- What it does: squeezes one stripped wire against a brass terminal plate inside a plug.
- Datum: axis of the terminal screw; height measured from the plate's inner face toward the clamp; wire side positive.
- Plate: flat, from -7.8 to +6.8 mm across the wire.
- Wire: 12 to 8 AWG flexible copper, up to 4.4 mm across, centred at +4.65 mm, square to the screw. It must not slip out sideways.
- Screw: No. 10-32 UNF, 4.83 mm. It reaches 7.2 mm past the plate's inner face and tilts with the clamp by up to 4°.
- Plastic chamber: walls at -8.2 and +9.5 mm, a stop 7.9 mm from the plate, about 6 mm free either way along the wire. The clamp must not spin in it.
- Load: screw tightened to 1.6 N m, a pull of about 1,300 N.
- Needed: 800,000 a year, four to a plug.

The clamp is a lever. The screw pulls at the middle, the wire resists on one side and a bent heel bears on the plate on the other. The heel touches 6.5 mm from the screw and the wire lies at 4.65 mm, so the wire gets 58% of 1,300 N, about 750 N.

The heel stands 1.7 mm high, which keeps the tilt small over the three wire sizes. On the wire's side a lip stands 5.4 mm high. With the clamp open to 4.8 mm it still laps the plate's edge by 0.6 mm, so the wire can't slip out sideways.

The strip is 1.5 mm thick, too thin for the thread, so a drawn collar doubles it to 3 mm. Bending beside the hole is about 750 × 4.65 = 3,500 N mm, more than soft steel bears. The DC01 is therefore case-hardened after stamping and tapping, then zinc-plated and, within four hours, baked at about 200 °C. Unbaked, it could crack days later under the screw's steady pull, from hydrogen taken up in plating. A test at full torque, with the clamps left tight for a week, must confirm that they hold.

CAD program (CadQuery, mm):

```python
"""Wire clamp. A tapped lever, its back on z = 0 and +Z toward the plate, whose inner face is at z = 6.3 with the clamp open.
The wire lies between screw and lip, and the lip always laps the plate's edge.
Clamp and screw rock together on the screw's round seat until the heel bears on the plate"""

import math
import cadquery as cq

CLAMP_T = 1.5
CLAMP_L = 11
COLLAR_H = 1.5
HEEL, LIP = (4.8, 1, 55, 1.6), (5.2, 2, 90, 3.4)  # flat from the screw, bend radius, angle and straight length
TERMINAL_SCREW = (4.83, 0.794, 9, 7.2, 9.5, 3)  # No. 10-32

clamp = cq.Workplane("XY").circle((TERMINAL_SCREW[0] + CLAMP_T) / 2).extrude(-COLLAR_H)

for way, (flat, radius, angle, leg) in ((-1, HEEL), (1, LIP)):
    c, s = math.cos(math.radians(angle)), math.sin(math.radians(angle))
    outer = radius + CLAMP_T
    arm = (
        cq.Workplane("YZ")
        .lineTo(way * flat, 0)
        .tangentArcPoint((way * outer * s, outer * (1 - c)))
        .line(way * leg * c, leg * s)
        .line(-way * CLAMP_T * s, CLAMP_T * c)
        .line(-way * leg * c, -leg * s)
        .tangentArcPoint((-way * radius * s, -radius * (1 - c)))
        .lineTo(0, CLAMP_T)
        .close()
        .extrude(CLAMP_L / 2, both=True)
    )
    clamp = clamp.union(arm)

result = clamp.faces("<Z").workplane(origin=(0, 0, 0)).hole(TERMINAL_SCREW[0])
```
